While a fitter changes the filter of an air shower, something must hold the new one at the right height against its upright sheet-metal seat until it is clamped. The filter is 610 mm square, 70 deep and weighs 3.5 kg; its lower edge belongs 305 below the seat's centre, and its foam gasket holds it 6 off the seat, or 3.8 once squeezed. Clamp bars then cross its front 73.8 from the seat and reach 5 below its edge, 14 mm pillars stand 315 either side of the centre, and a tube 20 high runs behind the seat sheet from the filter's lower edge upward; the part sits in filtered air, and 600 are made a year.

A fitter can't hold 3.5 kg level and run in bolts at once, so the filter needs a shelf that also sets its height. A plain angle does that: laser-cut from 1.2 mm stainless 304, which sheds nothing into the clean air, and folded once.

- **Shelf:** it stands 65 mm out from the seat. That carries the filter over 59 of its 70 mm before clamping, and ends 8.8 mm short of the clamp bar. A shelf deeper than 73.8 would meet the bar, which hangs 5 mm below the filter's edge.
- **Flange:** its 20 mm point downward, below the tube behind the seat. Spot-welding electrodes therefore reach both faces of the joint.
- **Length:** 400 mm keeps the filter from tipping sideways, and leaves 108 mm to the pillar at each end.

The filter's 35 N acts about 41 mm out, so the bend sees 35 x 41 / (400 x 1.2² / 6) = 15 MPa.

CAD program (CadQuery, mm):

```python
"""Filter ledge. The unclamped filter stands on it.

Z points out of the seat and Y up. The origin lies on the seat's face, 305 below its centre; the filter stands on the face y = 0.
"""

import cadquery as cq

SHEET = 1.2
FLANGE = 20
LEDGE_L = 400
LEDGE_W = 65

height = LEDGE_W
length = LEDGE_L

# Section of a folded sheet, with an inside bend radius of one sheet thickness
result = (
    cq.Workplane("YZ")
    .moveTo(-FLANGE, 0)
    .lineTo(-2 * SHEET, 0)
    .tangentArcPoint((0, 2 * SHEET), relative=False)
    .lineTo(0, height)
    .lineTo(-SHEET, height)
    .lineTo(-SHEET, 2 * SHEET)
    .tangentArcPoint((-2 * SHEET, SHEET), relative=False)
    .lineTo(-FLANGE, SHEET)
    .close()
    .extrude(length / 2, both=True)
)
```
